A belt-driven lift shaft runs in two ball bearings. This part holds the rear one, and must come off by hand so that an endless belt can be changed.

Datum: the shaft's axis; sizes in mm.
- Bearing: 10 × 19 × 5, pressed on the shaft, from 3 to 8 behind the bearing block's face. It must be free to move along the axis. Behind it the shaft is 12 thick.
- Bearing block in front: a flat face 28 wide, from 30 to 16 below the axis. It has two M3 threads at ±4 and a 3 mm dowel hole and slot at ±10, all 20.5 below the axis.
- Deck: 30 below the axis. The belt, 2.5 thick with its teeth, must slip between deck and part once the part is loose.
- Load: 76 N upward from the belt.
- Clean room, no loose particles. 100 a year.

The part is a small upright plate, milled from 6061-T6, 28 mm wide and 8 mm thick. The bearing's seat is bored to 19.01 mm, a sliding fit. The outer ring can slide endwise in it, and the part pulls off by hand with no press. A 0.5 mm lead-in helps it back on.

Two dowels are pressed into this part and enter the block, so the bearing returns to the same line after every belt change. I cut their holes and the seat in one set-up, since that distance sets the shaft's alignment. Two M3 screws between the dowels hold it.

The lower edge stops 4 mm above the deck, which lets the 2.5 mm belt through as long as the loose part is held up by hand. Let go, it drops 3.5 mm onto the 12 mm shaft and leaves only 0.5 mm. Beside the bearing 4.5 mm of wall remains, ample for 76 N.

The model, in build123d:

```python
"""Bearing cheek. Its bearing floats, so the cheek slides back by hand and lets the endless belt off the pulley."""

import math
from typing import NamedTuple
from build123d import *

UP = Vector(0, 0, 1)
DOWN = Vector(0, 0, -1)
RIGHT = Vector(1, 0, 0)
BACK, FRONT, ZERO = Vector(0, 1, 0), Vector(0, -1, 0), Vector(0, 0, 0)
BOTH, CUT = (-1, 1), Mode.SUBTRACT
CLEARANCE = {2: 2.4, 3: 3.4, 4: 4.5, 5: 5.5}
COUNTERBORE = {3: 6.5, 4: 8}
CAP, BUTTON, FLAT = "ISO4762", "ISO7380", "ISO10642"
HEAD = {CAP: {2: (3.8, 2, 1.5), 3: (5.5, 3, 2.5), 4: (7, 4, 3), 5: (8.5, 5, 4)},  # across, high, key
        BUTTON: {3: (5.7, 1.65, 2), 4: (7.6, 2.2, 2.5)},
        FLAT: {3: (6.72, 1.86, 2), 4: (8.96, 2.48, 2.5)}}
B6800 = (10, 19, 5)
LEAD_IN = 0.5
RING_PLAY = 0.01
PIN_PRESS = 0.02
DECK_Z = 153
DECK_T = 8
DECK_TOP = DECK_Z + DECK_T
DRIVE_X = 78
DRIVE_H = 30
CHEEK_T = 8
CHEEK_W = 28
BRAKE_Y = -66
BEARING_SPAN = 39
BLOCK_PINS = 22
CHEEK_GAP, CHEEK_SCREW_H, CHEEK_SPAN, CHEEK_PINS = 4, 9.5, 8, 20  # the belt passes under the loosened cheek
DRIVE_Z = DECK_TOP + DRIVE_H
BLOCK_L = BEARING_SPAN - CHEEK_T
BEARING_BLOCK_AT = Vector(DRIVE_X, BRAKE_Y, DRIVE_Z)
CHEEK_AT, CHEEK_FOOT = BEARING_BLOCK_AT + BACK * BLOCK_L, Vector(DRIVE_X, BRAKE_Y + BLOCK_L, DECK_TOP + CHEEK_SCREW_H)


def pair(centre, way, span):
    return [Vector(centre) + way * side * span / 2 for side in BOTH]


class Screws(NamedTuple):
    """Like screws. mouths: where they enter the tapped piece; way: toward the heads (None: away from the
    line x = y = 0); grip: from the mouth to the head's seat; sunk: depth of the counterbore."""
    kind: str
    m: int
    length: int
    mouths: list
    way: Vector
    grip: float
    sunk: float = 0

    def axes(self, origin=ZERO):
        return [(Vector(p) - origin, Vector(*tuple(p)[:2]).normalized() if self.way is None else self.way) for p in self.mouths]

    def only(self, *which):
        return self._replace(mouths=[self.mouths[k] for k in which])


class Dowels(NamedTuple):
    """Like pins. mouths: where they leave the piece that they are pressed into; way: toward the piece that they locate."""
    d: int
    length: int
    mouths: list
    way: Vector
    proud: float


BEARING_BLOCK_DOWELS = Dowels(3, 10, pair((DRIVE_X, BRAKE_Y + BLOCK_L / 2, DECK_TOP), BACK, BLOCK_PINS), UP, 4)
CHEEK_SCREWS = Screws(CAP, 3, 16, pair(CHEEK_FOOT, RIGHT, CHEEK_SPAN), BACK, CHEEK_T)
CHEEK_DOWELS = BEARING_BLOCK_DOWELS._replace(mouths=pair(CHEEK_FOOT, RIGHT, CHEEK_PINS), way=FRONT)


def on(point, way, x=None):
    """A place whose z points along way."""
    return Location(Plane(origin=point, x_dir=x, z_dir=way))


def about(width, middle=0):
    return middle - width / 2, middle + width / 2


def block(xs, ys, zs, mode=Mode.ADD):
    with Locations((sum(xs) / 2, sum(ys) / 2, sum(zs) / 2)):
        Box(abs(xs[1] - xs[0]), abs(ys[1] - ys[0]), abs(zs[1] - zs[0]), mode=mode)


def rod(d, length, start=ZERO, way=UP, mode=Mode.ADD):
    with Locations(on(start, way)):
        Cylinder(d / 2, length, align=(Align.CENTER, Align.CENTER, Align.MIN), mode=mode)


def bore(d, depth, start=ZERO, way=UP):
    rod(d, depth, start, way, CUT)


def cone(d0, d1, length, start, way, mode=Mode.ADD):
    with Locations(on(start, way)):
        Cone(d0 / 2, d1 / 2, length, align=(Align.CENTER, Align.CENTER, Align.MIN), mode=mode)


def drill(d, depth, start, way):
    """A blind hole that ends in the drill's point."""
    bore(d, depth, start, way)
    cone(d, 0, 0.3 * d, Vector(start) + way * depth, way, CUT)


def seat(d, depth, start, way):
    """A fitting bore with a lead-in at its mouth."""
    bore(d, depth, start, way)
    cone(d + 2 * LEAD_IN, d, LEAD_IN, start, way, CUT)


def cleared(screws, origin, beyond=0):
    """Clearance holes with their countersinks or counterbores; beyond carries them through a curved wall."""
    hole = CLEARANCE[screws.m]
    with Locations(*[on(mouth, way) for mouth, way in screws.axes(origin)]):
        bore(hole, screws.grip + 2 * beyond, DOWN * beyond)
        if screws.kind == FLAT:
            across = HEAD[FLAT][screws.m][0] + 2 * beyond
            cone(across, hole, (across - hole) / 2, UP * (screws.grip + beyond), DOWN, CUT)
        elif screws.sunk:
            bore(COUNTERBORE[screws.m], screws.sunk, UP * screws.grip)


def reaming_drill(d):
    return math.floor(10 * d - 0.99) / 10


def reamed(d, depth, start, way):
    """A blind reamed hole, with the drill's end below it."""
    bore(d, depth, start, way)
    drill(reaming_drill(d), depth + 1, start, way)


def pinned(dowels, origin, through=None):
    for mouth in dowels.mouths:
        (bore if through else reamed)(dowels.d - PIN_PRESS, through or dowels.length - dowels.proud + 1, mouth - origin, -dowels.way)


with BuildPart() as part:
    block(about(CHEEK_W), (0, CHEEK_T), (CHEEK_GAP - DRIVE_H, CHEEK_W / 2))
    seat(B6800[1] + RING_PLAY, CHEEK_T, ZERO, BACK)
    cleared(CHEEK_SCREWS, CHEEK_AT)
    pinned(CHEEK_DOWELS, CHEEK_AT, CHEEK_T)

result = part.part
```
